Four of these hold the cabinet of a delivery robot above its base, leaving room for the equipment between.
- Below: an 11 mm stack of deck and cross member, its top 136 mm above the floor, with a 9 mm hole on the part's axis.
- Above: the underside of a steel tube 25.4 mm wide, 250 mm above the floor. Its wall is 3 mm thick and has a 9 mm hole on the same axis.
- M8 bolts come from below, 25 long, and from inside the tube, 20 long.
- Load: up to 1.3 kN down on each, and 200 N sideways at the top in an emergency stop.
- All four must be equally long, or the cabinet rocks.
- Stay within 13 mm of the axis; equipment stands close by.
- 480 a year.

Bolts enter from both ends, so the simplest part is a round bar with a thread in each. Free-cutting steel suits a piece that is only faced, chamfered, drilled and tapped, 480 times a year. Facing also sets the length, 114 mm. Zinc keeps rust off.

The bar is 22.2 mm in diameter, which stays inside the 13 mm limit and under the 25.4 mm tube, and leaves a broad ring of face around each 9 mm hole.

The lower bolt reaches 14 mm into the part and the upper one 17. Threads 21 mm deep take either, so the part has no wrong way up. The drill goes 5 mm further, to give the tap room.

Sideways, 200 N × 114 mm bends the threaded section to 22 MPa, even if the top were free.

CAD program (FreeCAD, mm):

```python
"""Riser. z = 0 is its lower end, 136 mm above the floor."""

import FreeCAD as App
import Part
from FreeCAD import Vector

DECK_T = 7.94
DECK_Z = 128  # the deck's underside, above the floor
DECK_TOP = DECK_Z + DECK_T
RISER_D = 22.2
FLOOR_Z = 288
JOIST_H = 38.1
JOIST_Z = FLOOR_Z - JOIST_H


def tapped_end(thread, depth):
    """A blind thread from its floor to its countersunk mouth; the drill goes on past the thread."""
    core = {6: 5, 8: 6.8}[thread]
    return [(0, depth + DRILL_PAST + 0.18 * core), (core, depth + DRILL_PAST), (core, depth), (thread, depth), (thread, 0.3), (thread + 0.6, 0)]


def rod_profile(d, length, thread, depth):
    """A rod with chamfered ends, each tapped."""
    end = [*tapped_end(thread, depth), (d - 2, 0), (d, 1)]
    return end + [(u, length - z) for u, z in end[::-1]]


RISER_L, RISER_THREAD, DRILL_PAST = JOIST_Z - DECK_TOP, 21, 5
profile = rod_profile(RISER_D, RISER_L, 8, RISER_THREAD)

points = [Vector(d / 2, 0, z) for d, z in profile]
face = Part.Face(Part.makePolygon(points + points[:1]))
piece = face.revolve(Vector(0, 0, 0), Vector(0, 0, 1), 360)

result = piece
Part.show(result)
```
